A crank shaft runs in two cast pillow blocks, and each block needs a firm, threaded seat on its chassis member. That member is a box tube 76.2 mm wide with a 6.35 mm wall, and has 22 mm clearance holes below the bolts. The block's foot is 275 x 74 mm, held by two M20 bolts 217 mm apart, equally spaced about the shaft. A 12.7 mm square stop bar will be welded on against the front end of the foot. The shaft pulls each block forward with up to 29 kN, and pushes it back with 20 kN at the other end of the swing. The yearly need is 240.

The tube's 6.35 mm wall is far too thin to hold an M20 thread, and nobody can reach a nut inside it. A solid pad solves both: flat bar 19.05 mm thick gives nearly one bolt diameter of thread. The bolt tips run on into the clearance holes below.

The pad is 76.2 mm wide, the same as the tube, so the foot rests on it fully. Its length of 305 mm leaves 15 mm beyond each end of the foot. At the front, that is the room for the 12.7 mm stop bar, which takes the 29 kN pull so that the bolts do not have to hold it by friction. The smaller push the other way is left to friction under the two bolts.

S235 flat bar comes in this section, so the shop saws it to length, drills and taps two holes, and welds it down. The threads are masked for painting.

CAD program (CadQuery, mm):

```python
"""Bearing pad."""

import cadquery as cq

CRANK_BLOCK = dict(high=82.6, long=275, wide=74, bolts=217, slot=25, foot=28, hub=80, bore=76.2, ring=(33.3, 44.5), screw=12, seat=130)  # UCP215-48
CRANK_PAD = (305, 76.2, 19.05)

result = (
    cq.Workplane("XY")
    .box(*CRANK_PAD)
    .faces(">Z")
    .workplane(origin=(0, 0, 0))
    .rarray(CRANK_BLOCK["bolts"], 1, 2, 1)
    .hole(20)
)
```
